Inside a camera's dry 50 mm bore, this part holds the roll motor, slip ring and plug, and clamps the roll bearing. 200 a year. Distances run back from the bearing's rear face.
- Bearing: 36 mm outer ring, standing 0.2 mm out of the housing; press on it outside 31 mm diameter only. M2.5 housing threads at 30°, 150°, 270° on 21.5 mm radius.
- Gear on the axis: 28.5 mm across, from 1 to 4.
- Motor: 12 × 10 × 30.5 mm, face at 8, axis 18 mm up; 4 mm boss, M1.6 threads 4.5 mm to each side. Its 9.5 mm pinion spans 1 to 4.5.
- Slip ring: 15.5 mm capsule, 18 long, on the axis, front end at 6.5.
- Plug: 15.5 mm body, from 32.5 to 38.5, coaxial, since it mates blind.
- The motor's 1.6 mm lead joins the slip ring's rear end.
- Nitrogen must pass from back to front.

The plug mates blind, so it has to be true to the bore. I turn plug tube and rim in one chucking from aluminium; the pinion's slot and the holes are milled afterwards.

The rim is 49.92 mm across, which centres it and still lets gas creep past. It is 8 mm deep and lands on the bearing ring with a 2.5 mm wide band. Because the ring stands proud, the three screws load the ring and not the housing; at 0.3 N m each gives about 600 N.

A 31 mm recess clears the gear by 1.25 mm all round, and a 14 mm slot through the rim takes the pinion. The floor left there is 1.5 mm, thin enough for short M1.6 screws to hold the motor.

One 21 mm tube holds the slip ring in front and the plug behind, with 8 mm between them for joints. A 5 mm side hole brings the motor's lead into that gap. The motor lies beside the tube with 2.5 mm to spare.

The model, in FreeCAD:

```python
"""Roll motor plate. It clamps the roll bearing and carries the roll motor, the slip ring and the plug, which mates as the barrel slides home.

z runs forward along the axis and y up; the bearing's rear face lies at z = 50.5, so a distance back from it is 50.5 - z."""

import math
import FreeCAD as App
import Part
from FreeCAD import Vector

CLEARANCE = {1.6: 1.8, 2: 2.4, 2.5: 2.9, 3: 3.4, 4: 4.5, 5: 5.5, 6: 6.6}
LEAD_IN = 0.5
BARREL_BORE = 50
ROLL_BEARING_Z = 50.5
CAMERA_MODULE = 0.5
CAMERA_PINION = 17
ROLL_TEETH = 55
MICRO_PILOT = 4.1  # the hole for the motor's boss
ROLL_MOTOR_R = CAMERA_MODULE * (CAMERA_PINION + ROLL_TEETH) / 2
ROLL_PLATE_Z = 42.5
ROLL_PLATE_T = 1.5
ROLL_PLATE_SCREW_R = 21.5
SLIP_RING_D = 15.5
PLUG_TUBE_D = 21
PLUG_Z = (12, 18)
ROLL_LEAD_Z = 22
MICRO_SCREWS = 4.5
WAY_D = 5
UP = Vector(0, 0, 1)
LEFT = Vector(1, 0, 0)


def polar(radius, degrees):
    return radius * math.cos(math.radians(degrees)), radius * math.sin(math.radians(degrees))


def ring_of(radius, count, first=0):
    return [polar(radius, first + 360 * k / count) for k in range(count)]


def turned(profile):
    """Revolves corners (radius, z) about z."""
    points = [Vector(r, 0, z) for r, z in profile]
    face = Part.Face(Part.makePolygon(points + points[:1]))
    return face.revolve(Vector(0, 0, 0), UP, 360)


def drilled(points, way, d, depth):
    """Cutters for holes at points of a face that looks along way."""
    return [Part.makeCylinder(d / 2, depth, Vector(*p), -way) for p in points]


ROLL_PLATE_SCREWS = ring_of(ROLL_PLATE_SCREW_R, 3, 30)


def roll_plate_profile():
    r, floor, bore, boss = BARREL_BORE / 2 - 0.04, ROLL_PLATE_Z + ROLL_PLATE_T, SLIP_RING_D / 2 + 0.03, PLUG_TUBE_D / 2
    return [(bore, PLUG_Z[0]), (boss, PLUG_Z[0]), (boss, ROLL_PLATE_Z), (r, ROLL_PLATE_Z), (r, ROLL_BEARING_Z - LEAD_IN), (r - LEAD_IN, ROLL_BEARING_Z),
            (15.5, ROLL_BEARING_Z), (15.5, floor), (bore, floor)]


floor = ROLL_PLATE_Z + ROLL_PLATE_T
plate = turned(roll_plate_profile())
plate = plate.cut(Part.makeBox(14, BARREL_BORE, ROLL_BEARING_Z - floor, Vector(-7, 0, floor))).removeSplitter()

cutters = drilled([(0, ROLL_MOTOR_R, floor)], UP, MICRO_PILOT, ROLL_PLATE_T)
cutters += drilled([(s * MICRO_SCREWS, ROLL_MOTOR_R, floor) for s in (-1, 1)], UP, CLEARANCE[1.6], ROLL_PLATE_T)
cutters += drilled([(x, y, ROLL_BEARING_Z) for x, y in ROLL_PLATE_SCREWS], UP, CLEARANCE[2.5], ROLL_BEARING_Z - ROLL_PLATE_Z)
cutters += drilled([(PLUG_TUBE_D / 2 + 1, 0, ROLL_LEAD_Z)], LEFT, WAY_D, PLUG_TUBE_D / 2 + 1)  # the motor's lead
for cutter in cutters:
    plate = plate.cut(cutter)

result = plate.removeSplitter()
Part.show(result)
```
